The strut slopes down from a rover's body to the pivot that carries two of its wheels, and the wheels' leads run inside it. Measure z from its upper end.

- The upper clamp has a 16 mm bore and grips z = 0 to 12.7. The lower one has the same bore and grips z = 90 to 112, flush with the end.
- A cone-point M3 screw in each clamp fixes turn and depth, at z = 6.35 and z = 101.
- One strut must serve left and right legs. The upper screw comes from one flank on the left leg and the opposite flank on the right; the lower never changes, and comes from the left as one looks down the strut from its upper end, underside below.
- Six leads up to 2.5 mm thick, with plugs up to 8 x 4.4 mm, enter from below between the clamps and leave at the lower end.
- Worst bending, near the upper clamp: 3.4 N m in the leg's plane, 8.3 N m across it, with 4.5 N m of twist.
- Indoors. Four a year.

A hollow, straight, round member is tube as it is sold: 6061, 16 x 1.5 mm, sawn to 112 mm. The 13 mm bore takes six leads in two rows of three.

The leads enter by a slot in the underside, 16 x 10 mm, centred at z = 23. It starts at z = 15, so the upper clamp still grips a whole ring.

The slot is the weakest section. It leaves about 104 mm³ against bending in the leg's plane and 206 mm³ across it. The loads give 33 and 40 MPa, together about 73 MPa, well below the yield of 6061-T6. The twist beside the slot is to be tested.

The screws' seats are 1.5 mm holes countersunk to 2.8 mm. There are two at the upper end, on opposite flanks, and one at the lower. That makes a single part for both legs.

CAD program (FreeCAD, mm):

```python
"""Rear strut."""

import math
import FreeCAD as App
import Part
from FreeCAD import Vector

INDEX_SEAT = 2.8
INDEX_HOLE = 1.5
TUBE_D, TUBE_WALL = 16, 1.5
LEAD_SLOT, LEAD_SLOT_DEEP = (16, 10), 4.5  # passes a plug, or six leads at a slant
CLAMP_L = 12.7
REAR_STRUT_L = 112
STRUT_LEAD_AT = 23
KNUCKLE_CLAMP_L = 22
Y = Vector(0, 1, 0)
CLEAR = 1  # how far the cutters stand out of the tube


def polar(r, angle, z=0):
    return Vector(r * math.cos(math.radians(angle)), r * math.sin(math.radians(angle)), z)


def index_seats(places, d=TUBE_D, wall=TUBE_WALL):
    """The cone screws' seats in a tube, each given by its height and angle."""
    sink = (INDEX_SEAT - INDEX_HOLE) / 2
    seats = []
    for z, angle in places:
        along = polar(-1, angle)
        mouth = Part.makeCone(INDEX_SEAT / 2 + CLEAR, INDEX_HOLE / 2, sink + CLEAR, polar(d / 2 + CLEAR, angle, z), along)
        hole = Part.makeCylinder(INDEX_HOLE / 2, wall + 0.3 - sink, polar(d / 2 - sink, angle, z), along)
        seats.append(mouth.fuse(hole))
    return seats


def lead_slot(z):
    """A way for the leads in the underside of a leg tube"""
    length, width = LEAD_SLOT
    r = width / 2
    s = length / 2 - r
    y = -TUBE_D / 2 - CLEAR
    a, b = Vector(-r, y, z - s), Vector(-r, y, z + s)
    c, e = Vector(r, y, z + s), Vector(r, y, z - s)
    outline = Part.Wire([
        Part.LineSegment(a, b).toShape(),
        Part.Arc(b, Vector(0, y, z + s + r), c).toShape(),
        Part.LineSegment(c, e).toShape(),
        Part.Arc(e, Vector(0, y, z - s - r), a).toShape(),
    ])
    return Part.Face(outline).extrude(Y * (LEAD_SLOT_DEEP + CLEAR))


def either_flank(*places):
    """Seats on both flanks, so that one tube serves the left and the right leg."""
    return [(z, angle) for z in places for angle in (0, 180)]


REAR_STRUT_HOLES = index_seats(either_flank(CLAMP_L / 2) + [(REAR_STRUT_L - KNUCKLE_CLAMP_L / 2, 0)])
STRUT_SLOTS = [STRUT_LEAD_AT]
d = TUBE_D
wall = TUBE_WALL
length = REAR_STRUT_L
openings = REAR_STRUT_HOLES
slots = STRUT_SLOTS

cut_length = Part.makeCylinder(d / 2, length).cut(Part.makeCylinder(d / 2 - wall, length))
for opening in openings:
    cut_length = cut_length.cut(opening)
for z in slots:
    cut_length = cut_length.cut(lead_slot(z))

result = cut_length
Part.show(result)
```
